- Role: guide a hand-operated parking leg at a front corner of a robot's sifter frame, and serve as that corner's post.
- Datum: the sleeve's top edge.
- Frame tubes, 25 mm square, meet the inner and rear faces with their centres 22 and 164 mm below the datum.
- The leg is a 20 mm round tube with a cross pin, 4 mm thick and 50 mm long. The pin stops the leg on its way down.
- A wing screw, M5, enters from outside, 21 mm below the datum. With the leg down, its tip must find a hole in the leg, 17 mm below the pin's axis and parallel to the pin.
- The user must not have to search for that hole.
- Load: 700 N up the leg and 140 N sideways at its foot, 396 mm below the datum.
- Sand gets in. 24 a year.

A 25 mm square tube matches the frame, and with a 2 mm wall its inside is 21 mm. The 20 mm leg slides in it with 0.5 mm a side, and sand can fall out through the corners. It is sawn to 192 mm, welded and powder-coated with the frame. The length covers both levels of frame tubes and guides the leg: the side load presses it with only about 140 × 396 / 192 = 290 N.

The top edge does the searching. A 90 degree vee is cut in the outer and inner walls, 6 mm deep. The user only points the cross pin roughly outward: within about 25 degrees, it slides down the vee and turns the leg until the pin points straight out. The pin then rests with its axis 4 mm below the edge, so the leg's hole is 4 + 17 = 21 mm down, right behind the screw.

The screw's 5.5 mm hole is in the outer wall only; its thread is in a nut welded outside that wall.

The part in build123d (millimetres):

```python
"""Leg sleeve. It stands on z = 0; its top edge, the brief's datum, is at z = 192, and its outer wall faces +y.

SLEEVE and LEG_SCREW_Z are heights from a level 7 mm below the top edge.
"""

import math
from build123d import *

CLEAR = {3: 3.2, 4: 4.5, 5: 5.5, 6: 6.6, 8: 9, 10: 11, 12: 12.3}  # clearance holes
TUBE = 25
TUBE_WALL = 1.2
SLEEVE_WALL = 2
RIVET_HOLE = 7
SLEEVE = (-185, 7)
LEG_PIN = (4, 50)
LEG_SCREW_Z = -14
SLEEVE_NOTCH = 6  # a vee that turns the lowered leg by its cross pin until its hole faces the wing screw


def outline(*corners, radius=0):
    """A polygon with rounded corners; a third number gives a corner a radius of its own."""
    face = Face(Wire.make_polygon([c[:2] for c in corners]))
    for corner in corners:
        if r := corner[2] if len(corner) > 2 else radius:
            face = face.fillet_2d(r, [face.vertices().sort_by_distance(corner[:2])[0]])
    return face if face.normal_at().Z > 0 else -face


def drilled(d, depth, at, into):
    add(Solid.make_cylinder(d / 2, depth, Plane(at, z_dir=into)), mode=Mode.SUBTRACT)


def box_section(w, h, wall):
    face = lambda t, r: outline((t - w / 2, t - h / 2), (w / 2 - t, t - h / 2), (w / 2 - t, h / 2 - t), (t - w / 2, h / 2 - t), radius=r)
    return Face(face(0, wall).outer_wire(), [face(wall, 0).outer_wire()])


RIGHT = (0, -1, 0)


def frame_tube(length, *places, d=RIVET_HOLE, wall=TUBE_WALL):
    """Square tube along z from 0, with holes in its +y wall."""
    with BuildPart() as tube:
        extrude(box_section(TUBE, TUBE, wall), length)
        for z in places:
            drilled(d, wall, (0, TUBE / 2, z), RIGHT)
    return tube.part


length, r = SLEEVE[1] - SLEEVE[0], LEG_PIN[0] / 2
point = length - SLEEVE_NOTCH + r - r * math.sqrt(2)
with BuildPart() as sleeve:
    add(frame_tube(length, LEG_SCREW_Z - SLEEVE[0], d=CLEAR[5], wall=SLEEVE_WALL))
    extrude(Plane.XZ * outline((0, point, r), (10, point + 10), (-10, point + 10)), TUBE, both=True, mode=Mode.SUBTRACT)

result = sleeve.part
```
